Two suspension pivots push up on our truck frame, one each side, with up to 5.2 kN at 344 from the centre line. This cross wall has to carry that inward to the two main ribs. Heights are from the floor plate's top.

- Main ribs: 8 thick, 43 high, at ±147, running through unbroken.
- Pivot lugs: 8 thick, 70 high where they are welded to the front face, at ±304 and ±384.
- Suspension beams: 20 thick, from ±331 to ±351, passing through the wall. At the end of the wheel's rise their lower edge is 39.8 up, and there the wall must stop them.
- Floor slots: 30.4 x 6.4 at ±60, ±230 and ±370.

A cable loom crosses the frame here and needs tying. Dry indoor use. Yearly need: 200.

The wall is one piece of 6 mm S355, 788 wide and 70 high, laser-cut with six tabs for the floor's slots. A single piece carries the load across the frame without a joint at the main ribs; it straddles them with slots 8.4 wide and 43.1 high.

Those slots are the weak section, with 26.9 mm of wall left above them. The moment there is 5.2 x (344 - 147) = 1,020 N m. Strip and floor plate share it as a couple about 59 apart: 17.4 kN on 161 mm², or 108 MPa, even if the wall takes it all.

Each beam swings in a notch 28 wide, with 4 mm free on both sides. The notch's floor lies at 39.8, so the wall itself is the stop.

Five slots of 20 x 8 along the upper part take the cable ties.

The model, in FreeCAD:

```python
"""Bulkhead. Carries the rockers' pivots across the frame, and straddles the long ribs. Each carrier swings in a notch, whose floor stops the wheel's rise.
The cross loom is tied to the slots along its top.
Drawn lying flat: y is the height over the floor plate's top, and z runs through the thickness."""

from math import cos, radians, tan
import FreeCAD as App
import Part
from FreeCAD import Vector

CLEARANCE, BASE_T, PLATE_T = 25, 5, 6
FLOOR = CLEARANCE + BASE_T
TAB, TAB_DEPTH, TAB_PLAY, FIT_UP = 30, 4, 0.2, 0.1
RIB_X = 147
RIB_T = 8
RIB_H = 43
BULKHEAD_Y, BULKHEAD_H, BULKHEAD_END, BULKHEAD_TABS = 246, 70, 394, (60, 230, 370)
TIE_SLOT = (8, 20)
WHEEL_D = 220
AXLE_Z = WHEEL_D / 2
CARRIER_X = 331
CARRIER_T = 20
CARRIER_WAIST = 38
PIVOT_Y, ROCK = 200, 2.5  # the pivot lies level with the axle; the swing each way follows 12 of rise or dip under the wheel


def and_mirrored(points):
    return [*points, *[(-x, y) for x, y in points]]


def block(x, y, width, height):
    """A block through the plate's thickness, centred on x and standing on y."""
    return Part.makeBox(width, height, PLATE_T, Vector(x - width / 2, y, 0))


def tabs(places):
    return [block(at, -TAB_DEPTH, TAB, 2 * TAB_DEPTH) for at in places]


def tie_slot(x, y):
    width, length = TIE_SLOT
    r = width / 2
    half = length / 2 - r
    a, b = Vector(x - half, y - r, 0), Vector(x + half, y - r, 0)
    c, d = Vector(x + half, y + r, 0), Vector(x - half, y + r, 0)
    outline = Part.Wire([
        Part.LineSegment(a, b).toShape(),
        Part.Arc(b, Vector(x + half + r, y, 0), c).toShape(),
        Part.LineSegment(c, d).toShape(),
        Part.Arc(d, Vector(x - half - r, y, 0), a).toShape(),
    ])
    return Part.Face(outline).extrude(Vector(0, 0, PLATE_T))


def rocker_stop(y, edge):
    """How high over the base plate a rib meets the carrier at the end of its swing; there the carrier's lower edge lies that far under the axle."""
    return round(AXLE_Z - FLOOR - edge / cos(radians(ROCK)) - abs(y - PIVOT_Y) * tan(radians(ROCK)), 2)


rib = block(0, 0, 2 * BULKHEAD_END, BULKHEAD_H)
cuts = [block(x, y, CARRIER_T + 8, BULKHEAD_H)
        for x, y in and_mirrored([(CARRIER_X + CARRIER_T / 2, rocker_stop(BULKHEAD_Y + PLATE_T / 2, CARRIER_WAIST))])]
cuts += [block(x, y - RIB_H - FIT_UP, RIB_T + 2 * TAB_PLAY, 2 * (RIB_H + FIT_UP))
         for x, y in and_mirrored([(RIB_X, 0)])]
cuts += [tie_slot(x, BULKHEAD_H - 22) for x in range(-200, 201, 100)]
rib = rib.cut(cuts)
rib = rib.fuse(tabs([s * x for x in BULKHEAD_TABS for s in (-1, 1)])).removeSplitter()

result = rib
Part.show(result)
```
